At each end of its swing, a robot's main arm hits a rubber buffer. You are designing the block that holds this buffer on the cast column.

Datum: a flat seat on the column, square to the swing axis. Its centre lies 235 mm out along the line of the arm's finger at the end of travel, and 110 mm beside that line. It reaches 32 mm outward and 54 mm to either side, with 45 mm of iron behind it. The finger's flank stops 80 mm from the seat's centre and covers heights from 44 to 126 mm. A gearbox of 198 mm radius turns the arm; stay outside it. The buffer is 50 mm in diameter and 30 long, with an M10 stud of 12 mm. The drive can press on it with 64 kN. Two per robot, 300 a year; a block must be replaceable after a crash.

The buffer's centre goes 70 mm above the seat, so that its whole face meets the finger. The block is then 95 high. Along the blow it is 100 long, which with the 30 mm buffer fills the 80 mm from seat centre to finger. Radially it measures 60 and stays 15 mm clear of the gearbox.

The blow tips the block about its far edge with 64 kN x 70 mm = 4.5 kN m. Two M20 screws stand 62 and 22 mm from that edge, and the one nearer the buffer takes about 64 kN. A 16 mm dowel backs up their friction against sliding. The heads sit 35 mm deep, which leaves a grip of 60 mm.

The shape is a plain cuboid, so it is sawn from S235 flat bar and then drilled, reamed and tapped. The same block turned round serves the other end of the swing.

CAD program (build123d, mm):

```python
"""Stop block."""

import math
from collections import namedtuple
from functools import cache
from build123d import *

PITCH = {3: 0.5, 4: 0.7, 5: 0.8, 6: 1, 8: 1.25, 10: 1.5, 12: 1.75, 16: 2, 20: 2.5, 24: 3}
CLEAR = {3: 3.4, 4: 4.5, 5: 5.5, 6: 6.6, 8: 9, 10: 11, 12: 13.5, 16: 17.5, 20: 22, 24: 25}
LEAD_IN = 0.5
DOWEL_PLAY = 0.04  # a hole that slides over an m6 dowel
STOP_W = 100
STOP_L = 60
STOP_H = 95
STOP_BOLTS, STOP_PIN_Y, STOP_PIN_D, STOP_PIN_L = (-12, 28), -37, 16, 40  # the drive's peak gives 64 kN at the buffer, and about 64 kN on the nearer M20; the dowel backs up the screws' friction
Buffer = namedtuple("Buffer", "d length stud reach")
STOP_PAD = Buffer(50, 30, 10, 12)
X = Vector(1, 0, 0)
Y = Vector(0, 1, 0)
HERE, FLIP = Location(), Rot(180, 0, 0)


def facing(origin, way, across=None):
    """A place whose z points along way."""
    way = Vector(way).normalized()
    across = Vector(across) if across is not None else X if abs(way.X) < 0.7 else Y
    return Plane(origin, across - way * across.dot(way), way).location


def outline(corners):
    """A sketch through corners (x, y) or (x, y, radius)."""
    face = Face(Wire.make_polygon([c[:2] for c in corners]))
    for x, y, r in (c for c in corners if len(c) > 2):
        face = face.fillet_2d(r, [face.vertices().sort_by_distance((x, y, 0))[0]])
    return face if face.normal_at().Z > 0 else -face


def half(profile, at=HERE):
    """The half section (r, z) of a round piece, and its axis: what revolve takes."""
    return (at * Plane.XZ.location) * outline(profile), Axis(at.position, Plane(at).z_dir)


def oblong(w, h, r=0, at=HERE):
    return at * outline([(s * w / 2, t * h / 2, r)[:3 if r else 2] for s, t in ((-1, -1), (1, -1), (1, 1), (-1, 1))])


def rod(d, z0, z1, at=HERE):
    return Solid.make_cylinder(d / 2, z1 - z0, Plane(at * Pos(0, 0, z0)))


Cut = namedtuple("Cut", "kind at d depth above fine cone", defaults=[0, None, 0])


def tapped(places, size, depth):
    return [Cut("tap", at, size, depth) for at in places]


def drilled(places, d, wall):
    return [Cut("drill", at, d, wall) for at in places]


def spot_faced(places, d, above):
    return [Cut("spot", at, d, 0, above) for at in places]


def flare(cone, angle=30):
    return cone * math.tan(math.radians(angle))


def cutter(c):
    r = c.d / 2
    if c.kind == "tap":
        core, floor = r - PITCH[c.d] / 2, -c.depth - 2 * PITCH[c.d]
        profile = [(0, 0), (r, 0), (r, -c.depth), (core, -c.depth), (core, floor), (0, floor - core * math.tan(math.radians(20)))]
    elif c.kind == "dowel":
        profile = [(0, 0), (r, 0), (r, -c.depth), (r - 0.1, -c.depth), (r - 0.1, -c.depth - 1), (0, -c.depth - 1 - r * math.tan(math.radians(20)))]
    elif c.kind == "ream blind":
        profile = [(0, 0), (r, 0), (r, -c.depth), (r - 0.15, -c.depth), (0, -c.depth - (r - 0.15) * math.tan(math.radians(31)))]
    elif c.kind == "bore":
        profile = [(0, 0), (r + (flare(c.cone) or LEAD_IN), 0), (r, -(c.cone or LEAD_IN)), (r, -c.depth), (0, -c.depth)]
    else:
        return rod(c.d, -c.depth, c.above, c.at)
    face, axis = half(profile, c.at)
    return Solid.revolve(face, 360, axis)


def holes(cuts):
    """Takes the seats, then the spot faces, then the holes out of the piece being built."""
    for c in (c for c in cuts if c.kind == "bore"):
        add(cutter(c), mode=Mode.SUBTRACT)
    for kinds in (("spot",), ("drill", "ream", "ream blind", "dowel", "tap", "tap through")):
        if tools := [cutter(c) for c in cuts if c.kind in kinds]:
            add(tools, mode=Mode.SUBTRACT)


STOP_SINK = 35
STOP_SCREWS = [Pos(0, y, STOP_H - STOP_SINK) for y in STOP_BOLTS]
PAD_SEAT = facing((0, -STOP_W / 2, STOP_H - STOP_PAD.d / 2), -Y)
STOP_CUTS = (spot_faced(STOP_SCREWS, 32, STOP_SINK) + drilled(STOP_SCREWS, CLEAR[20], STOP_H - STOP_SINK) + tapped([PAD_SEAT], STOP_PAD.stud, 14)
             + [Cut("dowel", Pos(0, STOP_PIN_Y) * FLIP, STOP_PIN_D + DOWEL_PLAY, STOP_PIN_L / 2 + 2)])


@cache
def make_stop_block():
    with BuildPart() as part:
        extrude(oblong(STOP_L, STOP_W), STOP_H)
        holes(STOP_CUTS)
    return part.part


result = make_stop_block()
```
